Two long halves of a portable ramp fold up against each other, and each needs a beam along its hinge side that also holds the deck's ends. Take the hinge axis as y = 0, the underside as z = 0 and mid-length as x = 0. At z = 16 a 12 mm round bead runs the full 1,068 mm; it sits on a 2.2 mm web that comes from the -y side with its underside level with the axis. The half must stop when open, turn up through 87 degrees, and never come off the bead sideways; a neighbour leaves 10 mm on the -y side. The deck pieces are 16 mm deep, stand at z = 2.5, begin at y = 9 and take 4.8 mm tapping screws from above at y = 16, x = 0 and ±517. With the full load on the hinge line the beam sees 290 N·m. The ramp is used in the rain. We need 10,000 a year, half of them for each side.

One anodised 6061-T6 extrusion can be beam, deck channel and hinge socket at once, with no hinge parts to attach.

The socket has a 12.8 mm bore, which leaves 0.8 mm for the scatter and bow of two raw profiles, and a 2.5 mm wall. Its mouth is 10.4 mm, so a 12 mm bead can turn but not leave. The lower lip ends level with the axis, where the web lands on it and stops the half when open. The upper lip stops it at 88.5 degrees, just past the working range.

The rail is 23 mm deep over its flanges and has 19,960 mm⁴. At the middle screw hole about 17,800 is left, and the full 290 N·m gives 290,000 x 14 / 17,800 = 228 MPa at the socket's crest, just under the 240 MPa yield. The top flange is 4 mm thick and thins to 2.5 mm at its edge.

A shallow groove guides the drill to the 5.5 mm holes. They are symmetrical about mid-length, so the same piece, turned round, serves the other half.

The part in FreeCAD (millimetres):

```python
"""Inner rail. Origin under the hinge axis; the channel opens toward +y."""

import FreeCAD as App
import Part
from FreeCAD import Vector

RAIL_L, LOW_FLANGE = 1068, 2.5
RAIL_H, INNER_H = 22, 23
TOP_FLANGE = 3
CHANNEL_H = RAIL_H - TOP_FLANGE - LOW_FLANGE
INNER_FLANGE = INNER_H - LOW_FLANGE - CHANNEL_H
LEAD_IN_L, LEAD_IN_H = 4, 1  # the lower flanges end in a slope that lifts the deck into the channel
EDGE_R, ROOT_R = 0.5, 1
INNER_W, INNER_BACK = 29, 9  # from the hinge axis
BEVEL_W, BEVEL_H = 6, 1.5  # the inner rail's top flange thins toward its edge
INNER_FOOT_W = 43
INNER_WALL = 2.5
GUIDE_W, GUIDE_DEPTH = 2, 0.4  # drill guide along the inner rail
HINGE_Z = 16
BEAD_D = 12
SOCKET_D = 17.8
SPINE_T = 2.2
HINGE_PLAY = 0.8  # for the scatter, bow and anodising of two raw extrusions
HINGE_STOP = 88.5
DECK_CLEAR = 5.5
SCREW_X, SCREW_INSET = 517, 7  # inset from the channels' floors
RAIL_HOLES_X = (-SCREW_X, 0, SCREW_X)


def fillet_along(body, radius, *corners):
    """Round the lengthwise edges nearest to the given (y, z) corners."""
    edges = [
        min(body.Edges, key=lambda e: e.CenterOfMass.distanceToPoint(Vector(0, y, z)))
        for y, z in corners
    ]
    return body.makeFillet(radius, edges)


back = INNER_BACK - INNER_WALL
channel_top = RAIL_H - TOP_FLANGE
guide_y = INNER_BACK + SCREW_INSET
rail_end = -RAIL_L / 2
along = Vector(1, 0, 0)

# Wall, flanges and the web to the hinge socket
section = [
    (back, 0),
    (INNER_FOOT_W, 0),
    (INNER_FOOT_W, LOW_FLANGE - LEAD_IN_H),
    (INNER_FOOT_W - LEAD_IN_L, LOW_FLANGE),
    (INNER_BACK, LOW_FLANGE),
    (INNER_BACK, channel_top),
    (INNER_W, channel_top),
    (INNER_W, INNER_H - BEVEL_H),
    (INNER_W - BEVEL_W, INNER_H),
    (guide_y + GUIDE_W / 2, INNER_H),
    (guide_y, INNER_H - GUIDE_DEPTH),
    (guide_y - GUIDE_W / 2, INNER_H),
    (0, INNER_H),
    (0, HINGE_Z),
    (back, HINGE_Z),
    (back, 0),
]
outline = Part.makePolygon([Vector(rail_end, y, z) for y, z in section])
rail = Part.Face(outline).extrude(along * RAIL_L)

# Hinge socket
socket_r = SOCKET_D / 2
hinge = Vector(rail_end, 0, HINGE_Z)
socket = Part.makeCylinder(socket_r, RAIL_L, hinge, along)

# The socket's lower lip meets the bead's web when open, its upper lip at HINGE_STOP
bead = Part.makeCylinder((BEAD_D + HINGE_PLAY) / 2, RAIL_L, hinge, along)
spine_open = Part.makeBox(RAIL_L, SOCKET_D, SOCKET_D, Vector(rail_end, -SOCKET_D, HINGE_Z))
spine_stop = Part.makeBox(
    RAIL_L, SOCKET_D, 2 * SPINE_T, Vector(rail_end, -SOCKET_D, HINGE_Z - SPINE_T)
).rotated(hinge, along, -HINGE_STOP)
rail = rail.fuse(socket).cut(bead).cut(spine_open).cut(spine_stop).removeSplitter()

rail = fillet_along(
    rail,
    ROOT_R,
    (back, 0),
    (INNER_W, INNER_H - BEVEL_H),
    ((socket_r**2 - (INNER_H - HINGE_Z) ** 2) ** 0.5, INNER_H),
    (back, HINGE_Z - (socket_r**2 - back**2) ** 0.5),
)
rail = fillet_along(
    rail,
    EDGE_R,
    (-socket_r, HINGE_Z),
    (SPINE_T, HINGE_Z + socket_r),
    (INNER_W, channel_top),
    (INNER_FOOT_W, 0),
    (INNER_FOOT_W, LOW_FLANGE - LEAD_IN_H),
)

for x in RAIL_HOLES_X:
    rail = rail.cut(
        Part.makeCylinder(DECK_CLEAR / 2, INNER_FLANGE, Vector(x, guide_y, INNER_H - INNER_FLANGE))
    )

result = rail
Part.show(result)
```
